The 743 mm wide door of an indoor pet gate needs a rest under its free corner, so that the shut door stands on the doorway's sill and stops flush with it. Take the door's underside at its free edge as datum. The door's bottom rail is 20 mm thick and 25 mm high, with 6 mm dowel holes 7 and 18 mm from the edge that reach to 6 mm above the underside. The sill, also 20 mm thick and in line with the door, has its top 12 mm below the datum, with 2 mm rounded edges; the floor is 37 mm below. The door closes from the front and may arrive up to 9 mm low. It rests with 4.5 N, or 100 N under a dog's paws. Swung wide, the corner sinks until it slides on the floor, where the painted underside must stay 15 mm clear. Nothing may pass the free edge or stand more than 6 mm in front of the door. 20,000 a year.

Sliding on paint and on floors calls for a tough, smooth plastic, and the profile suits moulding: white PA6, in a two-part tool that splits at the flat top.

Seen from the side, the 10 mm wide block does three jobs:

- A flat seat 12 mm down carries the door. It bears on 37 mm² of the sill, so 100 N makes 2.7 MPa.
- Behind the seat, a 35 degree ramp rises 9.5 mm and picks up a door that hangs 9 mm low.
- In front, a lip reaches 7 mm below the sill's top and meets its front face. It stands 3.2 mm proud of the door. Its round end slides on the floor and keeps the paint 19 mm up.

A pocket from above leaves walls of about 2.5 mm, to limit sink marks. The block's side faces have 1 degree of draft.

Screws under the edge would run into the dowels. A 2.5 mm thick tab therefore carries two countersunk holes, 32 and 48 mm from the edge.

The part in CadQuery (millimetres):

```python
"""Door shoe. Its origin is on the door's underside, at the free edge."""

import math

import cadquery as cq

THICK = 20
SILL_GAP = 12
SHOE_W, SHOE_SEAT, SHOE_WALL, POCKET_L, SHOE_DRAFT = 10, 6.5, 2.5, 17.5, 1
LIP_T, LIP_END, LIP_H, LIP_R = 3.2, 2.9, 7, 1.4  # its round end glides on the floor when the door is wide open
TAB_L, TAB_R, SHOE_SCREWS = 50, 5, (32, 48)  # screws from the door's free edge, clear of the dowels
SHOE_HOLES = [(0, -x) for x in SHOE_SCREWS]
SHOE_PROFILE = [  # y, z, radius: lip, seat, and a ramp of 35 degrees that picks up a door hanging 9 too low
    (-THICK / 2 - LIP_T, 0, 0), (-THICK / 2 - LIP_END, -SILL_GAP - LIP_H, LIP_R), (-THICK / 2, -SILL_GAP - LIP_H, LIP_R),
    (-THICK / 2, -SILL_GAP, 1.5), (SHOE_SEAT - THICK / 2, -SILL_GAP, 2), (THICK / 2, -SHOE_WALL, 0), (THICK / 2, 0, 0)]
CLEAR_D = 2.7
HEAD_D = 5


def rounded_outline(corners):
    points = [(x, y) for x, y, _ in corners]
    outline = cq.Sketch().polygon(points + points[:1])
    for x, y, radius in corners:
        if radius:
            outline = outline.reset().vertices(cq.selectors.NearestToPointSelector((x, y, 0))).fillet(radius)
    return outline.reset()


block = (
    cq.Workplane("YZ", origin=(-SHOE_W, 0, 0))
    .placeSketch(rounded_outline(SHOE_PROFILE))
    .extrude(SHOE_W)
)

# the pocket narrows downwards, and its floor follows the seat and the ramp
pocket = (
    cq.Workplane("YX", origin=(-SHOE_W / 2, (POCKET_L - THICK) / 2, 0))
    .placeSketch(cq.Sketch().rect(POCKET_L, SHOE_W - 2 * SHOE_WALL).vertices().fillet(1).reset())
    .extrude(SILL_GAP - SHOE_WALL, taper=SHOE_DRAFT)
    .intersect(block.translate((0, 0, SHOE_WALL)))
)

# both sides of the shoe lean inwards from the door's underside
depth = SILL_GAP + LIP_H
lean = depth * math.tan(math.radians(SHOE_DRAFT))
drafted = (
    cq.Workplane("XZ")
    .polyline([(-SHOE_W, 0), (0, 0), (-lean, -depth), (lean - SHOE_W, -depth)])
    .close()
    .extrude(THICK, both=True)
)

tab = (
    cq.Workplane("XY")
    .center(-(SHOE_W + TAB_L) / 2, 0)
    .rect(TAB_L, THICK)
    .extrude(-SHOE_WALL)
    .edges("|Z and <X")
    .fillet(TAB_R)
)

part = block.intersect(drafted).union(tab).cut(pocket)

result = (
    part.copyWorkplane(cq.Workplane("YX", origin=(0, 0, -SHOE_WALL)))
    .pushPoints(SHOE_HOLES)
    .cskHole(CLEAR_D, HEAD_D, 90)
)
```
